Between a robot's elbow and its rolling forearm a reducer stands in the open. Close that gap, so that nothing gets pinched there and the two links read as one.

Datum is the elbow's end face, 112 mm square, centred on the roll axis. It has four M4 threads, 8 deep, on an 86 mm square. The reducer's fixed flange on it is 95 mm across. The forearm's end, also about 112 mm square, turns 17 mm above the datum. Both links carry an engraved line, 1.5 mm wide, in the middle of their front faces, 55 mm from the axis at its floor; the zero setting is read across your part.

No load beyond knocks. Indoors. 600 a year.

The height comes from the gap: 16.5 mm leaves 0.5 mm under the turning forearm, too little for a finger. A square frame with one round hole is quickly milled from 6061 plate, turned over and faced to thickness, and then painted.

The outline is 111 by 112 mm with 12 mm corners. The hole is 96 mm and clears the reducer's flange by 0.5 mm all round, so the band never disturbs how the reducer is centred.

The four M4 screws sit in the corners, where the metal is widest. Their heads stand on seats 10 mm up, so they end 2.5 mm below the top and the forearm passes over them. The zero line is cut across the full height of the front face, with its floor 55 mm from the axis in line with the neighbours' marks.

CAD program (CadQuery, mm):

```python
"""J4 band."""

import cadquery as cq

CLEAR = {3: 3.4, 4: 4.5, 5: 5.5, 6: 6.6, 8: 9}
TICK_W = 1.5
TICK_DEPTH = 1
ELBOW_HALF = 56
ELBOW_EDGE = 12
BAND_T = 16.5
BAND_SCREWS = (86, 86)
FORK_R = 56
J4_UNIT_OD = 95
BAND_SEAT = 10

sheet = (
    cq.Workplane("XY")
    .box(2 * ELBOW_HALF - 1, 2 * ELBOW_HALF, BAND_T, centered=(True, True, False))
    .edges("|Z")
    .fillet(ELBOW_EDGE)
)

# room for the reducer
sheet = sheet.faces(">Z").workplane(origin=(0, 0, BAND_T)).hole(J4_UNIT_OD + 1)

# screws
sheet = (
    sheet.faces(">Z")
    .workplane(origin=(0, 0, BAND_T))
    .rarray(*BAND_SCREWS, 2, 2)
    .cboreHole(CLEAR[4], 8, BAND_T - BAND_SEAT)
)

# J4 zero mark
tick = cq.Workplane("XY", origin=(-FORK_R, 0, BAND_T / 2)).box(2 * TICK_DEPTH, TICK_W, BAND_T + 2)

result = sheet.cut(tick)
```
